This is one half of the swinging arm that holds a floor robot's wheel motor and gears, and the same half must serve the left and right wheels, 200,000 a year. Measured from the axle (y forward, z up, x from the joint with the other half), it takes a turning 4 mm steel axle at 0, 0; a fixed 2 mm gear pin at y 20, reaching x 10; gears up to 16.5 mm in radius, ending at x 7.8; a 24.4 mm motor along y at z 9.25, from y 30 to 53.5; and a fixed 3 mm pivot pin at y 44.3, z -8, all within x 15.5. An 8 mm coil spring presses down with 5.4 N at y 15, z 17.5; the tyre, 24 mm from the joint, carries 5.4 N; and after a 17° drop the arm must push a switch plunger at z 30.9 back to y 36.4 through a slot 6.4 mm wide in the fixed cover over the arm. That cover also stops the arm: at z 23.6 above the axle when the wheel is up, and after the drop at y 59.1, z -1.9, the top of a notch 9.2 mm wide there. The motor is held by a 1 mm plate on its shaft end, from y 29 to 30, whose 5 mm wide tabs reach x 13.7; its lead leaves upward at y 52.5.

Two steel shafts turn or swing in this half, so I mould it in acetal and let them run in the plastic without bushes. The axle bore is 6.6 mm long and 4.15 mm wide at its outer, tightest end. With the tyre outboard, the nearer bearing carries 5.4 x 35.3/22.6 = 8.4 N, which is only 0.3 MPa.

Walls are 1.5 mm and follow the contents: a round chamber of 17.3 mm radius at the joint, about 0.7 mm clear of the largest gear, and a half barrel round the motor. The gear pin sits in a blind bore, so it cannot creep out.

Half a spigot, completed by the other half of the arm, centres the spring. A fin 2.5 mm thick stands on the joint face; its rear side is tilted so that it is upright after the 17° drop, when it meets the plunger squarely.

Three bosses take screws from the other half, and two holes take its dowels. Everything opens toward the joint or away from it, so the mould needs no slides.

The model, in CadQuery:

```python
"""Gear case. Half of the arm that carries motor, gears and wheel: the +x half takes the screws' threads, the -x half their heads."""

import math

import cadquery as cq

THIN = 1.5
DRAFT, FINE_DRAFT, LEAD_IN = 1.0, 0.6, 0.3
SMALL, MEDIUM, LARGE = 2.2, 2.6, 2.9  # tapping screws
PILOT = {SMALL: 1.7, MEDIUM: 2.0, LARGE: 2.3}
MODULE = 0.5
WORM_PITCH_D = 6
WORM_TEETH = 25
PINION_TEETH = 16
FINAL_TEETH = 64
AXLE_D = 4
CLUSTER_Y, CLUSTER_PIN = MODULE * (PINION_TEETH + FINAL_TEETH) / 2, (2, 20)
MOTOR_Z = (MODULE * WORM_TEETH + WORM_PITCH_D) / 2
MOTOR_Y = 30
MOTOR_D = 24.4
MOTOR_LENGTH = 19.5
MOTOR_PLATE = 1
MOTOR_TABS = (27.4, 5)
CASE_HALF, GEAR_HALF, CHAMBER_R = 8.6, 7.8, 17.3
CASE_SCREWS, CASE_BOSS = [(-21.3, 0), (21, -12), (23, 17.8)], 7
PIVOT, PIVOT_PIN, DROP = (44.3, -8), (3, 35), 17
WHEEL_SPRING_Y, WHEEL_SPRING_SEAT, BUMP_STOP = 15, 17.5, 19.6
COVER_DECK = 28
COVER_HALF = 17
NOSE_HALF, FIN_FRONT, WHEEL_LEAD_Y = 4, 50.4, 52.5
LIFT_Y = 35.9
LIFT_STROKE, LIFT_PRESSED = 2.1, 1.6  # it trips at 0.8
LIFT_STOP = LIFT_Y + LIFT_STROKE - LIFT_PRESSED  # the cover stops the fin here, before the plunger bottoms


def oblong(y0, y1, z0, z1, radius=0, start=0):
    """A rectangle in (y, z), ready to extrude along x from start."""
    sketch = cq.Sketch().rect(y1 - y0, z1 - z0)
    if radius:
        sketch = sketch.vertices().fillet(radius)
    return cq.Workplane("YZ", origin=(start, (y0 + y1) / 2, (z0 + z1) / 2)).placeSketch(sketch)


def slot(start, end, width):
    dy, dz = end[0] - start[0], end[1] - start[1]
    return cq.Workplane("YZ", origin=(0, (start[0] + end[0]) / 2, (start[1] + end[1]) / 2)).slot2D(
        math.hypot(dy, dz) + width, width, math.degrees(math.atan2(dz, dy))
    )


def rods(points, diameter, start, end, angle=0):
    """Round posts or bores along x from start to end, where they are narrower by the draft angle."""
    radius = diameter / 2
    end_radius = radius - abs(end - start) * math.tan(math.radians(angle))
    rod = (
        cq.Workplane("XY")
        .polyline([(start, 0), (start, radius), (end, end_radius), (end, 0)])
        .close()
        .revolve(360, (0, 0, 0), (1, 0, 0))
    )
    return cq.Workplane("XY").newObject([rod.translate((0, y, z)).val() for y, z in points])


def lead_ins(points, diameter, mouth, way):
    """Chamfers the mouths of bores that run from mouth along (1) or against (-1) the x axis."""
    return rods(points, diameter + 2 * LEAD_IN, mouth, mouth + way * (LEAD_IN + 0.1), 45)


def case_skin(wall=0):
    """The room for gears and motor on the +x side, grown by wall."""
    barrel = MOTOR_D / 2 + 0.15 + wall
    rear, front = MOTOR_Y - 3 - wall, MOTOR_Y + MOTOR_LENGTH + 4.8 + wall
    depth = CASE_HALF + wall
    gears = oblong(4, MOTOR_Y - 2.5 + wall, -8 - wall, MOTOR_Z + 4.5 + wall, 1 + wall).extrude(depth, taper=DRAFT)
    motor = (
        cq.Workplane("YZ", origin=(0, 0, MOTOR_Z))
        .polyline([(rear - 1, 0), (rear - 1, 2), (rear, barrel), (front, barrel), (front + 1, 2), (front + 1, 0)])
        .close()
        .revolve(180, (0, 0, 0), (1, 0, 0))
    )
    return gears.union(rods([(0, 0)], 2 * (CHAMBER_R + wall), 0, depth, DRAFT)).union(motor)


def fin():
    """When the wheel has dropped, its rear face stands upright, presses the lift switch and lies on the end of the cover's slot."""
    c, s = math.cos(math.radians(DROP)), math.sin(math.radians(DROP))
    foot, top = (
        (
            PIVOT[0] + (LIFT_STOP - PIVOT[0]) * c + (z - PIVOT[1]) * s,
            PIVOT[1] - (LIFT_STOP - PIVOT[0]) * s + (z - PIVOT[1]) * c,
        )
        for z in (COVER_DECK - 8, COVER_DECK + 4.5)
    )
    return cq.Workplane("YZ").polyline([foot, top, (FIN_FRONT, top[1]), (FIN_FRONT, foot[1])]).close()


pivot_y, pivot_z = PIVOT
dowels = [(pivot_y + 7.5, pivot_z - 0.6), (-3.5, BUMP_STOP + 1.2)]

# Bearings, pivot, and the nose that ends the drop
nose = (
    cq.Workplane("YZ")
    .polyline(
        [
            (pivot_y, pivot_z - 3),
            (pivot_y + 10, pivot_z - 3),
            (pivot_y + 16.3, pivot_z - 1),
            (pivot_y + 16.3, pivot_z + 1.5),
            (pivot_y, pivot_z + 1.5),
        ]
    )
    .close()
    .extrude(NOSE_HALF, taper=DRAFT)
)
case = (
    case_skin(THIN)
    .union(rods([(0, 0)], 7.6, CASE_HALF, COVER_HALF - 2.4, FINE_DRAFT))
    .union(rods([(CLUSTER_Y, 0)], 5.4, CASE_HALF, CASE_HALF + 3, FINE_DRAFT))
    .union(rods([PIVOT], 6.6, 0, COVER_HALF - 1.9, FINE_DRAFT))
    .union(oblong(pivot_y - 0.7, pivot_y + 0.7, pivot_z, MOTOR_Z).extrude(MOTOR_D / 2, taper=FINE_DRAFT))
    .union(nose)
)

# Bump stop, spring seat, switch fin and screw ears
spring_seat = (
    cq.Workplane("YZ", origin=(0, WHEEL_SPRING_Y, 0))
    .polyline(
        [
            (0, MOTOR_Z + 4),
            (4.3, MOTOR_Z + 4),
            (4.3, WHEEL_SPRING_SEAT),
            (3.2, WHEEL_SPRING_SEAT),
            (2.6, WHEEL_SPRING_SEAT + 3),
            (0, WHEEL_SPRING_SEAT + 3),
        ]
    )
    .close()
    .revolve(180, (0, 0, 0), (0, -1, 0))
)
case = (
    case.union(oblong(-6.5, 3, CHAMBER_R - 1, BUMP_STOP + 4, 1).extrude(2.5))
    .union(fin().extrude(2.5))
    .union(spring_seat)
)
for p in CASE_SCREWS:
    case = case.union(slot(p, (p[0] * 0.95, p[1] * 0.8), 5.4).extrude(THIN, taper=DRAFT))
case = case.union(rods(CASE_SCREWS, 5.2, THIN, CASE_BOSS, DRAFT)).union(
    oblong(CASE_SCREWS[0][0], -CHAMBER_R, -2, 2, start=THIN).extrude(CASE_BOSS - THIN, taper=DRAFT)
)

case = (
    case.cut(case_skin())
    .union(rods([(0, 0), (CLUSTER_Y, 0)], 6.4, GEAR_HALF + 0.2, CASE_HALF + 0.5))
    .cut(rods([(0, 0)], AXLE_D + 0.15, COVER_HALF - 2.4, GEAR_HALF, -FINE_DRAFT))
    .cut(rods([(CLUSTER_Y, 0)], CLUSTER_PIN[0] - 0.03, 0, CLUSTER_PIN[1] / 2 + 0.2))
    .cut(rods([PIVOT], PIVOT_PIN[0] + 0.15, COVER_HALF - 1.9, 0, -FINE_DRAFT))
    .cut(rods(CASE_SCREWS, PILOT[SMALL] + 0.05, 0, CASE_BOSS, FINE_DRAFT))
    .cut(lead_ins([(0, 0)], AXLE_D + 0.15, COVER_HALF - 2.4, -1))
    .cut(lead_ins([PIVOT], PIVOT_PIN[0] + 0.15, COVER_HALF - 1.9, -1))
    .cut(lead_ins([(CLUSTER_Y, 0)], CLUSTER_PIN[0], GEAR_HALF + 0.2, 1))
)

# Slot for the motor plate's tab, and the way out for the lead
tab = MOTOR_TABS[1] / 2 + 0.1
case = (
    case.cut(
        oblong(
            MOTOR_Y - MOTOR_PLATE - 0.1, MOTOR_Y + 0.1, MOTOR_Z - tab, MOTOR_Z + tab, start=CASE_HALF + 2.5
        ).extrude(COVER_HALF - CASE_HALF - 2.5)
    )
    .cut(cq.Workplane("XY", origin=(0, WHEEL_LEAD_Y, MOTOR_Z)).circle(3.2 / 2).extrude(COVER_DECK - MOTOR_Z))
    .cut(rods(dowels, 1.9, 0, 3))
)

result = case
```
